- Supports a PC's power supply on the case floor while its four rear screws are put in or taken out. Two are used, 90 mm apart from front to back, so 400 a year.
- Zero: the floor's upper face, below the supply's middle; x right, z up, in mm.
- The supply is a box 150 wide with a flat underside. It slides in from the right along the floor.
- Its screws line up with the rear wall when the underside is at z 4.3; the wall's slots allow 0.25 up or down.
- The floor is flat within x ±68. Beyond that its right edge is stepped up by 1.6 mm and carries a nut 1.5 mm high, and the supply comes in over both.
- Load: supply about 1.3 kg, gravity and a 5 g road shock: 1.3 x 9.81 x 6 / 2 = 38 N on each rest.
- Inside a closed case, 0 to 50 °C.

The supply needs lifting by 4.3 mm as it slides in, and must then stay there without its screws. A strip of 1.21 mm DC01, 14 mm wide, is laser cut, folded into a low bridge and tumbled. It is spot welded to the floor and powder coated with the case.

- **Height:** the top is at 4.19 mm, 0.1 mm under the supply. This leaves room for the paint and stays within the 0.25 mm that the screw slots allow.
- **Ramps:** both ends slope at 25 degrees, so the box's edge rides up instead of striking a step. Slid in level over the nut on the floor's raised edge, at z 3.1, it passes 1.9 mm above the ends of the feet, which are 1.21 mm thick. The two ends are alike, and the rest fits either way round.
- **Top, 90 mm long:** it carries the middle of the 150 mm box.
- **Feet:** 14 mm long, for the welds. The whole rest is 131 mm long and stays on the flat floor.
- **Strength:** with the box bearing at the two upper bends, each slope takes 19 N over 6.4 mm: 19 x 6.4 / (14 x 1.21² / 6) = 36 MPa.

The model, in CadQuery:

```python
"""Supply rest. Welded on the bottom panel at z = 0; the supply slides up its ramp, to the height of its screws"""

import math
import cadquery as cq

T, BEND_R = 1.21, 1.0  # 18 gauge sheet, inside radius
PSU_Z = 5.5
REST_W = 14
REST_TOP = 90
REST_FOOT = 14
REST_ANGLE = 25
REST_PLAY = 0.1

rise, top = PSU_Z - REST_PLAY - 2 * T, REST_TOP / 2
foot = top + rise / math.tan(math.radians(REST_ANGLE))
end = foot + REST_FOOT
miter = T * math.tan(math.radians(REST_ANGLE / 2))  # shift of the upper face's corners

underside = [(-end, 0), (-foot, 0), (-top, rise), (top, rise), (foot, 0), (end, 0)]
upper = [
    (end, T),
    (foot + miter, T),
    (top + miter, rise + T),
    (-top - miter, rise + T),
    (-foot - miter, T),
    (-end, T),
]


def at_bend(edge):
    """True for edges away from the ends of the feet."""
    return abs(edge.Center().x) < foot + REST_FOOT / 2


rest = cq.Workplane("XZ").polyline(underside + upper).close().extrude(REST_W / 2, both=True)
# Inside of the bends, then outside
rest = rest.edges("|Y exc (<Z or >Z)").filter(at_bend).fillet(BEND_R)
rest = rest.edges("|Y and (<Z or >Z)").filter(at_bend).fillet(BEND_R + T)

result = rest
```
